Between a servo's output gear and its angle sensor sits a small link; any play in it shows up as position error. Origin: the common axis, at the mouth of the gear's pocket, z up into the gear, mm.

- Gear: steel, with a pocket 6.6 long (x) and 4.8 wide (y), round ends, 2.6 deep, centred at y −0.4.
- Sensor shaft: brass, 3 across with one flat, 2.2 over the flat, lying between y −1.5 and 0.7. It enters from below and reaches z 2.25.
- No free play at either joint, in spite of normal tolerances.
- The gear must lift off the shaft by hand, with the link staying in the gear.
- Load: only the sensor's own friction, over 210° of travel.
- Greased surroundings; 10,000 a year.

Zero play with ordinary tolerances needs a part that springs, so it is moulded in acetal, which is elastic and slides well on brass.

The outline is 6.69 mm long in the 6.6 mm pocket, so its round ends grip the gear and stay there. The long sides are cut back to 4.6 mm, which leaves 0.1 mm on each side for them to flex.

The slot is 2.11 mm wide for a shaft 2.2 mm over its flat. The sides spread by 0.09 mm and hold the shaft without backlash. Lengthwise the slot is 3.3 mm, so it doesn't fight the shaft's round sides.

The slot lies in the middle of the part, and the pocket's offset puts it over the shaft. The link can therefore go into the gear either way round. A 0.3 mm chamfer on the upper outside edge eases it into the pocket, and one at the slot's lower mouth guides the shaft.

CAD program (build123d, mm):

```python
"""Sensor coupler; its origin is the middle of the pocket's mouth, which lies at y -0.4 from the common axis."""

from build123d import *

LEAD_IN = 0.3
COUPLER_L, COUPLER_W, COUPLER_H, COUPLER_SLIDE = 6.6, 4.8, 2.6, 0.3
COUPLER_GRIP, COUPLER_RELIEF = 0.09, 0.2  # its ends grip the pocket and its relieved sides spring on the shaft, so the sensor has no backlash
POT_SHAFT_D = 3
POT_FLAT = 2.2
UP = (Align.CENTER, Align.CENTER, Align.MIN)

with BuildPart() as coupler:
    with BuildSketch():
        SlotOverall(COUPLER_L + COUPLER_GRIP, COUPLER_W + COUPLER_GRIP)
        Rectangle(POT_SHAFT_D + COUPLER_SLIDE, POT_FLAT - COUPLER_GRIP, mode=Mode.SUBTRACT)
    extrude(amount=COUPLER_H)
    chamfer(coupler.faces().sort_by(Axis.Z)[-1].outer_wire().edges(), LEAD_IN)
    chamfer(coupler.faces().sort_by(Axis.Z)[0].inner_wires()[0].edges(), LEAD_IN)
    Box(2 * COUPLER_L, COUPLER_W - COUPLER_RELIEF, COUPLER_H, align=UP, mode=Mode.INTERSECT)

result = coupler.part
```
